This is the top plate of a six-legged classroom robot. Pupils build on it and rest their hands on its long upper edges. It carries 0.1 kg of modules.

From its centre, with y along the body:

- Four M3 posts support it from below at (±35, ±41).
- Building blocks attach through 4.3 mm holes at 8 mm pitch. Larger modules use M3 holes at (±12, ±29.2).
- Below it, the legs turn about vertical axes at (±43.5, 0) and (±31.6, ±56.6). Each has a disc of 19.6 mm diameter with a screw in its centre. The middle discs must be fully reachable by a screwdriver from above with the plate in place.

Keep it within 90 × 140 mm. Every gram counts, because the leg drives have little torque to spare. We need 3,000 a year, for dry indoor use.

A flat plate on four posts is enough. The payload is only 1 N, so a resting hand governs: I take 20 N in the middle of a long edge, with 82 mm between the posts, which gives 20 × 82 / 4 = 410 N mm. Even if the 6 mm strip between side slot and edge bore this alone (2.05 mm³ with its chamfer), it would see 200 MPa, and 6061-T6 yields at about 275. I use 1.5 mm 6061-T6, laser cut, since 3,000 a year justifies no die and the laser makes the many openings without tools.

The outline comes from the legs. The body is 77 mm wide, but a waist of 64 mm leaves 1.7 mm between the plate's edge and the middle discs. The corners are cut at 45° and pass just inside the corner hip axes.

Twenty block holes stand in rows at y = ±16 and in pairs along the angled corners, with the four module holes between them. Slots, slits and triangles lighten the rest. Eight 2 mm holes are added near the centreline.

A 0.9 mm chamfer blunts both long upper edges where hands rest. It is milled after black anodising, so it shows as a bright rim, and it ends in a small horn at each corner.

CAD program (build123d, mm):

```python
"""Deck."""

from build123d import *

SHEET = 1.5
CORNER_R = 0.75
M2 = 2.0
M3_CLEAR = 3.2
BLOCK_PITCH, BLOCK_HOLE = 8.0, 4.3  # building-block pin grid
POST_XY = (35.0, 41.0)
BODY_X = 38.5
WAIST_X = 32.0
DECK_END, DECK_HORN = (20, 63), (22, 65)  # the bright rim runs on past each end, in a small horn
DECK_RIM = [DECK_HORN, (BODY_X, 48.5), (BODY_X, 12.5), (WAIST_X, 6)]
DECK_CHAMFER, DECK_CORNER_R, HORN_R = 0.9, 2.0, 0.5
DECK_BLOCK_HOLES = [*((k * BLOCK_PITCH, 2 * BLOCK_PITCH) for k in (1, 2, 3)), (22.2, 58.0), (27.8, 52.4)]
DECK_MODULE_HOLE, DECK_PIN_HOLES = (12.0, 29.2), [(4.0, 50.5), (4.0, BLOCK_PITCH)]
DECK_SIDE_SLOT, DECK_END_SLOT = ((16.0, 0), 20.0, 4.0), ((0, 36.3), 15.0, 5.0)
DECK_TRIANGLES = [[(11.7, 49.7), (23.4, 49.7), (15.0, 58.3)], [(1.9, 57.9), (8.2, 49.5), (11.6, 57.9)]]
SLIT_FIRST, SLIT_STEP, SLIT_SIZE, SLITS = (18.6, 33.4), (0.6, 2.25), (12.5, 1.1), 5


def four(x, y):
    """A place in all four quadrants."""
    return list(dict.fromkeys((a * x, b * y) for b in (1, -1) for a in (1, -1)))


def both_sides(points):
    """An outline from its +x half."""
    return [*points, *((-x, y) for x, y in reversed(points))]


def all_round(points):
    """An outline from its first quadrant, given clockwise."""
    return both_sides([*points, *((x, -y) for x, y in reversed(points))])


def rounded(points, radius=CORNER_R):
    with BuildSketch() as shape:
        with BuildLine():
            Polyline(*points, close=True)
        make_face()
        fillet(shape.vertices(), radius)
    face = shape.face()
    return face if face.normal_at().Z > 0 else -face


def deck_outline():
    with BuildSketch() as deck:
        Polygon(*reversed(all_round([DECK_END, *DECK_RIM])), align=None)
        fillet([v for v in deck.vertices() if abs(v.X) > DECK_HORN[0] + 1], DECK_CORNER_R)
        fillet([v for v in deck.vertices() if abs(v.X) < DECK_HORN[0] + 1], HORN_R)
        with BuildSketch(mode=Mode.PRIVATE) as quarter:
            with Locations(*DECK_BLOCK_HOLES):
                Circle(BLOCK_HOLE / 2)
            with Locations(POST_XY, DECK_MODULE_HOLE):
                Circle(M3_CLEAR / 2)
            with Locations(*DECK_PIN_HOLES):
                Circle(M2 / 2)
            with Locations(*[(SLIT_FIRST[0] + k * SLIT_STEP[0], SLIT_FIRST[1] + k * SLIT_STEP[1]) for k in range(SLITS)]):
                SlotOverall(*SLIT_SIZE)
            for triangle in DECK_TRIANGLES:
                add(rounded(triangle, 0.5))
            mirror(about=Plane.YZ)
            mirror(about=Plane.XZ)
        add([f if f.normal_at().Z > 0 else -f for f in quarter.faces()], mode=Mode.SUBTRACT)
        for place, length, width in (DECK_SIDE_SLOT, DECK_END_SLOT):
            with Locations(*four(*place)):
                SlotOverall(length, width, mode=Mode.SUBTRACT)
    return deck.sketch


def deck_side(run_out=4.0):
    """The line of the deck's chamfered +x side, run out past both ends."""
    first, second = Vector(*DECK_RIM[0]), Vector(*DECK_RIM[1])
    half = [tuple(first + (first - second).normalized() * run_out)[:2], *DECK_RIM[1:]]
    with BuildLine() as side:
        FilletPolyline(*half, *((x, -y) for x, y in reversed(half)), radius=DECK_CORNER_R)
    return side.wire()


side = deck_side()
with BuildPart() as rim:
    with BuildSketch(Plane(side @ 0 + Vector(0, 0, SHEET), (side % 0).cross(Vector(0, 0, -1)), side % 0)):
        Polygon((-DECK_CHAMFER - 0.2, 0.2), (0.2, -DECK_CHAMFER - 0.2), (0.2, 0.2), align=None)
    sweep(path=Pos(0, 0, SHEET) * side)
    mirror(about=Plane.YZ)
with BuildPart() as deck:
    extrude(deck_outline(), SHEET)
    add(rim.part, mode=Mode.SUBTRACT)

result = deck.part
```
